- Holds one motor and one rotor shaft of a toy quadcopter at the right distance for their gears.
- Datum: rotor axis at the pod's seat plane; x outward, z up.
- Motor: 7 mm can, 20 mm long, axis at x −6.75, front face at z 0, shaft up; inserted from below with a 4.1 mm pinion already on it. Two leads climb beside the can.
- Gear centres may come out at most 0.1 mm short.
- Two bushes, 3.5 mm outside and 2 mm long, at z −6.7 to −4.7 and −0.7 to 1.3. A 4 mm shaft clip turns just below the lower one.
- Pod: three ribs round the rotor axis, 5.44 mm between them at z −6.7, widening upward. Two 1.4 mm screws at 7.4 mm radius, ±62° from x; bosses above close to z 0.96.
- Foot: four ribs grip the can's lower end, up to z −16.5, and a stop stands 0.3 mm under it for hard landings.
- Torque 4.6 mN m with the rotor blocked; lift 0.26 N; hard landings.
- 400,000 a year.

Gear centres within 0.1 mm are easiest to hold when one moulding makes both seats, so motor cage and bearing tower share a 1 mm deck. Acetal keeps its size in damp air and springs well.

The cage is 10 mm long. Its two seats, 6.98 and 6.90 mm, squeeze the 7 mm can by 0.02 and 0.10 mm. Two 2.4 mm slots let the cage open and give the leads their path. A third makes room for the shaft clip. The deck's hole is 4.5 mm, so the pinion passes through as the motor goes in.

The tower is 5.4 mm across at its lower end and slips between the pod's ribs with 0.04 mm of play, of which the pressed-in bush takes about 0.02 mm as it swells the tower. Its bush seats are 3.47 mm for a light press fit.

Two ears take the screws in open forks. The ribs therefore centre the part, and the screws clamp it. The forks have 0.1 mm of play on the screws, so the foot's grip on the can sets the angle. Nothing is undercut, so a two-plate mould makes it.

CAD program (build123d, mm):

```python
"""Motor carrier. Motor cage and bearing tower on one deck. The pod's ribs centre the tower, and its two screws clamp the forked ears. The rotor axis is z; the pod's seat plane, z 0 in the brief, is at z 25 here."""

import math
from build123d import *

SIDES = (1, -1)
DRAFT = 1
MODULE, PINION_TEETH, GEAR_TEETH = 0.3, 11, 34
CENTRES = MODULE * (PINION_TEETH + GEAR_TEETH) / 2
SEAM = 25
SCREW_CLEAR = 1.6
POD_SCREW_R = 7.4
POD_SCREW_ANGLE = 62
DECK_T, DECK_R, CAGE_D, CAGE_L, CAGE_SLOT, CAGE_SLOT_ANGLE = 1, 4.6, 8.8, 10, 2.4, 127
CAGE_BORE, CAGE_SEAT = (6.98, 6.9), 2.9  # two straight seats, at the mouth and under the deck, with draft between them
DECK_TOP, DECK_HOLE, EAR_W, EAR_END = SEAM + DECK_T, 4.5, 4, 8
TOWER_D, TOWER_Z, TOWER_BORE, TOWER_WEB = 5.4, (18.3, 26.3), 2.6, 3.6
BUSH_L = 2
BUSH_SEAT = 3.47


def lean(length, degrees=DRAFT):
    return abs(length) * math.tan(math.radians(degrees))


def peg(d, tip, root, at=(0, 0), draft=0.7 * DRAFT):
    """A round post or core pin along z, d across at its tip and growing toward its root."""
    return Solid.make_cone(d / 2, d / 2 + lean(root - tip, draft), abs(root - tip), Plane((*at, tip), (1, 0, 0), (0, 0, root - tip)))


def bar(size, tip, root, at=(0, 0), draft=DRAFT / 2, r=0):
    """A rib, pad or core blade along z, of that size at its tip and growing toward its root."""
    ends = []
    for z, more in ((tip, 0), (root, lean(root - tip, draft))):
        rim = Wire.make_rect(size[0] + 2 * more, size[1] + 2 * more, Plane((*at, z)))
        ends.append(rim.fillet_2d(r + more, rim.vertices()) if r else rim)
    return Solid.make_loft(ends, ruled=True)


def carrier_bores():
    low, top, mouth = *TOWER_Z, SEAM - CAGE_L
    tower = [(BUSH_SEAT / 2 + 0.2, low), (BUSH_SEAT / 2, low + 0.3), (BUSH_SEAT / 2, low + BUSH_L), (TOWER_BORE / 2 + 0.04, low + BUSH_L),
             (TOWER_BORE / 2, top - BUSH_L), (BUSH_SEAT / 2, top - BUSH_L), (BUSH_SEAT / 2, top - 0.3), (BUSH_SEAT / 2 + 0.2, top)]
    wide, tight = (d / 2 for d in CAGE_BORE)
    cage = [(wide + 0.25, mouth), (wide, mouth + 0.6), (wide, mouth + 0.6 + CAGE_SEAT), (tight, SEAM - CAGE_SEAT), (tight, SEAM), (DECK_HOLE / 2, SEAM), (DECK_HOLE / 2, DECK_TOP)]
    return [turned(tower), Pos(-CENTRES, 0, 0) * turned(cage)]


def turned(profile):
    """A solid of revolution about z from its outer profile (radius, z)."""
    with BuildPart() as body:
        with BuildSketch(Plane.XZ):
            with BuildLine():
                Polyline((0, profile[0][1]), *profile, (0, profile[-1][1]), close=True)
            make_face()
        revolve(axis=Axis.Z)
    return body.part


motor = (-CENTRES, 0)
with BuildPart() as carrier:
    with BuildSketch(Plane.XY.offset(SEAM)):
        Circle(DECK_R)
        for s in SIDES:
            with Locations(Rot(0, 0, s * POD_SCREW_ANGLE)):
                Rectangle(EAR_END + 1, EAR_W, align=(Align.MIN, Align.CENTER))
                with Locations((POD_SCREW_R + 1, 0)):
                    SlotCenterToCenter(2, SCREW_CLEAR - 0.1, mode=Mode.SUBTRACT)
        Circle(EAR_END, mode=Mode.INTERSECT)
        with Locations(motor):
            Circle(CAGE_D / 2 + 0.15)
        with Locations((-CENTRES / 2, 0)):
            Rectangle(CENTRES, CAGE_D - 0.8)
    extrude(amount=DECK_T)
    add([peg(CAGE_D, SEAM - CAGE_L, SEAM, motor), peg(TOWER_D, TOWER_Z[0], SEAM), peg(TOWER_D, TOWER_Z[1], DECK_TOP)])
    add(bar((2.4, TOWER_WEB), TOWER_Z[0], SEAM, (-2.4, 0)))
    add(carrier_bores(), mode=Mode.SUBTRACT)
    for s in SIDES:  # the slots let the cage spring, and the leads climb in them
        add(Pos(*motor) * Rot(0, 0, s * CAGE_SLOT_ANGLE) * bar((2.4, CAGE_SLOT), SEAM, SEAM - CAGE_L - 1, (3.8, 0)), mode=Mode.SUBTRACT)
    add(bar((3, CAGE_SLOT), TOWER_Z[0], SEAM - CAGE_L - 1, (3.8 - CENTRES, 0)), mode=Mode.SUBTRACT)  # room for the shaft's clip

result = carrier.part
```
